Four of these rods hold an air cylinder together and carry the load that hangs beneath it. Take the top face of a 12 mm steel plate as datum: the plate has M16 through-threads at the corners of a 140 mm square, and on it stands the cylinder, 1,408 mm tall, with 17.5 mm holes in its two end caps and a 168 mm barrel between them. An M16 washer and nut, 17.8 mm together, close the top, and a 19.6 mm lock nut sits under the plate; at 0.8 MPa on 19,088 mm² the air adds 3.8 kN to each rod, indoors, and we need 800 rods a year.

The rod has to span the cylinder and both sets of nuts: 1,408 + 17.8 above the datum and 12 + 19.6 below it, 1,457.4 mm in all. I make it 1,462 mm, so a couple of millimetres stand out at each end.

It is cut from drawn S355 bar of 15 mm. That is just over the pitch diameter of M16, 14.7 mm, so only the ends are skimmed before the threads are rolled, and no shank has to be turned. The weakest section is the thread, with 157 mm²: 3,800 / 157 = 24 MPa from the air, which leaves ample room for preload.

Each thread is 42 mm long. At the bottom it covers lock nut and plate and runs 8 mm into the cap's hole; at the top it reaches well below the nut's seat, so the nut can always pull the stack tight. The bar clears the barrel by 7.5 mm. Zinc plating protects it.

The part in CadQuery (millimetres):

```python
"""Tie rod, upright. z = 0 is its lower end, 34 mm below the top face of the steel plate."""

import cadquery as cq

M16 = 16
TIE_WIRE = 15
TIE_L = 1462
TIE_THREAD = 42

result = (
    cq.Workplane("XY")
    .circle(M16 / 2)
    .extrude(TIE_THREAD)
    .faces(">Z")
    .workplane()
    .circle(TIE_WIRE / 2)
    .extrude(TIE_L - 2 * TIE_THREAD)
    .faces(">Z")
    .workplane()
    .circle(M16 / 2)
    .extrude(TIE_THREAD)
)
```
